Four colour channels of a PCR instrument look straight down into tubes at 9 mm pitch, and this piece holds their lower optics in line while the head scans above lids heated to 105 °C. Each channel, at ±4.5 and ±13.5 mm from the middle, has a 6 mm lens, 1.7 mm thick, under an 8 mm dichroic cube, with an 8 mm prism cemented to the cube's front; no light may pass from one channel to the next. From the middle of the lens row, plus being right and rearward, a cap with LEDs, filters and photodiodes sits on top, located by 2 mm dowels at (−17, +10) and (+10, +10) mm and held by M3 screws at (−17, −18) and (+17, +10) mm, a hanger meets the front face at −23 mm with M3 screws 9 mm to each side and 6 mm above the underside, screw heads on the lids pass 2 mm below, and 1,200 are needed a year.

Alignment decides how much light each channel gets, so all seats are cut in one block of 6061-T6, with pockets, lens seats and dowel holes milled in one set-up. Black anodising keeps stray light down.

Each channel has its own pocket, 8.05 mm wide for the 8 mm glass. At 9 mm pitch this leaves walls of 0.95 mm, which separate the channels. The pockets are 20.2 mm long for 16 mm of cube and prism: the cutter leaves corners of 2 mm radius, and the extra 2.1 mm at each end keeps the square glass out of them.

Under each cube a 6.1 mm seat, 2 mm deep, takes the lens with 0.3 mm to spare above it. The lens rests on a ledge round a 5 mm opening. The block is 12 mm high, so the cubes end 0.5 mm below the cap and aren't clamped by it. The hanger's threads go 7 mm deep and stop 1.9 mm before the pockets, so they let no light in.

The model, in OpenSCAD:

```openscad
// Head body.

$fn = 96;
eps = 0.01;

SIDES = [-1, 1];
STEEL = 2;
PITCH = 9;
CHANNELS = [[470, 515], [530, 560], [580, 620], [630, 660]];  // excitation and emission, nm
HEAD_W = 44;
HEAD_Y = [-23, 14];
HEAD_H = 12;
FOLD = 8;  // from LED axis to reading axis
OPTIC_D = 6;
APERTURE = 5;
CUBE = FOLD;
CUBE_Z = 3.5;
LENS_Z = 1.5;
CELL = [CUBE + 0.05, FOLD + CUBE + 4.2, 2];  // pocket of a channel: width, length, corner
DOWEL_D = 2;
CHANNEL_X = [for (k = [0 : len(CHANNELS) - 1]) (k - 1.5) * PITCH];

HANGER_Y = HEAD_Y[0] - STEEL;
HEAD_BOARD_Y = -4;  // middle of the circuit board that lies on the cap and shares its screws and dowels
HEAD_SCREWS = [[-17, -14], [17, 14]];
HEAD_DOWELS = [[-17, 14], [10, 14]];

module rectangle_rounded(w, l, r) {
    offset(r) square([w - 2 * r, l - 2 * r], center = true);
}

module head_blank(height) {
    translate([0, (HEAD_Y[0] + HEAD_Y[1]) / 2, 0])
        linear_extrude(height)
            rectangle_rounded(HEAD_W, HEAD_Y[1] - HEAD_Y[0], 2);
}

// Vertical holes through the head, placed about the middle of the board
module drill(holes, d) {
    for (p = holes)
        translate([p[0], HEAD_BOARD_Y + p[1], -eps])
            cylinder(d = d, h = HEAD_H + 2 * eps);
}

module channel() {
    translate([0, -FOLD / 2, CUBE_Z])
        linear_extrude(HEAD_H)
            rectangle_rounded(CELL[0], CELL[1], CELL[2]);
    translate([0, 0, LENS_Z])
        cylinder(r = OPTIC_D / 2 + 0.05, h = CUBE_Z - LENS_Z + eps);
    translate([0, 0, -eps])
        cylinder(d = APERTURE, h = LENS_Z + 2 * eps);
}

difference() {
    head_blank(HEAD_H);
    for (x = CHANNEL_X)
        translate([x, 0, 0]) channel();
    drill(HEAD_SCREWS, 3);
    // hanger screws
    for (s = SIDES)
        translate([s * 9, HANGER_Y, HEAD_H / 2])
            rotate([-90, 0, 0])
                cylinder(d = 3, h = STEEL + 7);
    drill(HEAD_DOWELS, DOWEL_D);
}
```
